- Carries a mirror above a camera on a small soccer robot, and must let the mirror see out all round. Three a year.
- Datum: the lower end. It is glued into a base with a 49.1 bore, 8 deep.
- The upper end, at 80, is glued into a cap with a 55.1 bore, 5 deep.
- The mirror hangs inside from the cap: 50 across at its rim, which ends 5 below the tube's top.
- Sight lines run from 13 degrees above the horizon to steeply down, in every direction, so no post or seam may stand in them.
- Cap, mirror and fittings weigh about 80 g. A fall may knock the cap sideways with an estimated 450 N.
- Indoor light and handling.

With no post or seam allowed, the wall itself has to be the support. I turn it from cast acrylic tube, inside and out in one chucking so that the wall stays even, and polish it clear.

The two bores set the outside: 49 below and 55 above, which leaves 0.05 mm of glue all round. Straight lands, 8 and 5 long, fill the seats, and a plain cone joins them, so the part in view has no step. A 2 mm wall gives 51 inside at the top, 0.5 mm clear of the mirror's rim all round.

The knock bends the tube most where it leaves the base: 450 N × 72 mm on a 49 × 45 ring gives about 10 MPa. Acrylic stands several times that, so the tube isn't the head's weak point.

CAD program (CadQuery, mm):

```python
"""Clear tube."""

import cadquery as cq

TUBE_LOW_D = 49
TUBE_TOP_D = 55
TUBE_H = 80
TUBE_WALL = 2
TUBE_SEAT = 8
CAP_SEAT = 5


def tube_wall(less):
    return [
        (TUBE_LOW_D / 2 - less, 0),
        (TUBE_LOW_D / 2 - less, TUBE_SEAT),
        (TUBE_TOP_D / 2 - less, TUBE_H - CAP_SEAT),
        (TUBE_TOP_D / 2 - less, TUBE_H),
    ]


result = (
    cq.Workplane("XZ")
    .polyline(tube_wall(0) + tube_wall(TUBE_WALL)[::-1])
    .close()
    .revolve(360, (0, 0), (0, 1))
)
```
